Design the dog that turns with a robot's column and pushes the sliding stop of its base axis.

Interfaces, measured downward from the underside of a structural-steel ring 20 mm thick:
- The ring has a round pocket, 44.1 mm across and 10 mm deep, with a 25 mm hole through its floor. The ring is only 40 mm wide, so the pocket is open at its inner and outer edges and has walls only along the ring, the way the pushes go.
- Above the ring, on the same axis, is a thread M24 × 1.5, 36 mm deep, in a steel case.
- The stop's finger lies from 2 to 30 mm below the ring.
- The fixed base passes 33 mm below the ring. Its cast neck rises beside the dog to 15 mm below the ring, with its flank 24 mm from the pocket's axis.

Load: a sideways push from either direction, 124 kN on average during a full-speed stop, centred 15 mm below the ring.

It is fitted from below, where only its end face can be reached. Needed: 300 a year.

Pushes come from both directions and the dog stops wherever its thread tightens, so it has to be round. I turn it in one piece from heat-treated 42CrMo4.

The body is 43.96 mm across, which fits the pocket with 0.14 mm of play. The pocket then takes the side push, not the thread. The body is 38 mm high: 10 in the pocket and 28 below, which covers 26 mm of the finger and stays 5 mm off the base below. The base's neck passes only 2 mm from the body's side, so a neck that is cast proud must be ground back. The mean push bends the dog by 124,000 × 15 / 8,340 = 223 MPa at the pocket's mouth. On the pocket's wall, 40 mm wide and touched over 9 mm of its depth, it presses 344 MPa, so the ring may be marked after a full stop.

The push also tips the dog, with a lever of 19.5 mm from the middle of that wall. The shoulder, which bears about 17 mm off the axis, and the stud hold it: the stud is pulled by 124 × 19.5 / 17 = 142 kN, or 390 MPa in its 21.6 mm undercut. Heat-treated 42CrMo4 of this size yields at 650 MPa, so the stud bears a peak of about 1.6 times the mean push and no more, or 200 kN. Only the mean is given, and a stop that pushes back like a spring peaks at twice its mean: 248 kN, or 780 MPa in the undercut, which would stretch the stud. So the dog is not yet proven for a full-speed stop. The peak must be measured first, and if it passes 200 kN, the sliding stop needs a longer buffer behind it.

The M24 × 1.5 stud is 42 mm long. Ten millimetres pass through the ring and 32 enter the case. An undercut below the thread lets the shoulder seat. Two 8 mm holes, 26 mm apart in the end face, take a pin spanner.

The model, in OpenSCAD:

```openscad
// Stop dog. z = 0 is its shoulder, on the pocket's floor, 10 mm above the ring's underside; +z points down, toward the base.

$fn = 96;

PLAY = 0.02;
DOG_R = 22;
DOG_HIGH = 38;
DOG_STUD = 42;
STUD_R = 12;
STUD_CHAMFER = 1.5;
NECK_R = 10.8;
NECK_HIGH = 4;
DOG_CHAMFER = 1;

// pin spanner
PIN_SPAN = 26;
PIN_D = 8;
PIN_DEPTH = 8;

eps = 0.5;

module blank() {
    r = DOG_R - PLAY;
    rotate_extrude()
        polygon([
            [0, -DOG_STUD],
            [STUD_R - STUD_CHAMFER, -DOG_STUD],
            [STUD_R, -DOG_STUD + STUD_CHAMFER],
            [STUD_R, -NECK_HIGH],
            [NECK_R, -NECK_HIGH],
            [NECK_R, 0],
            [r - DOG_CHAMFER, 0],
            [r, DOG_CHAMFER],
            [r, DOG_HIGH - DOG_CHAMFER],
            [r - DOG_CHAMFER, DOG_HIGH],
            [0, DOG_HIGH]
        ]);
}

// A blind hole down from z = 0, with the drill's conical tip below its depth.
module drill(d, depth) {
    r = d / 2;
    rotate_extrude()
        polygon([
            [0, eps],
            [0, -depth - 0.6 * r],
            [r, -depth],
            [r, eps]
        ]);
}

difference() {
    blank();
    for (x = [-PIN_SPAN / 2, PIN_SPAN / 2])
        translate([x, 0, DOG_HIGH])
            drill(PIN_D, PIN_DEPTH);
}
```
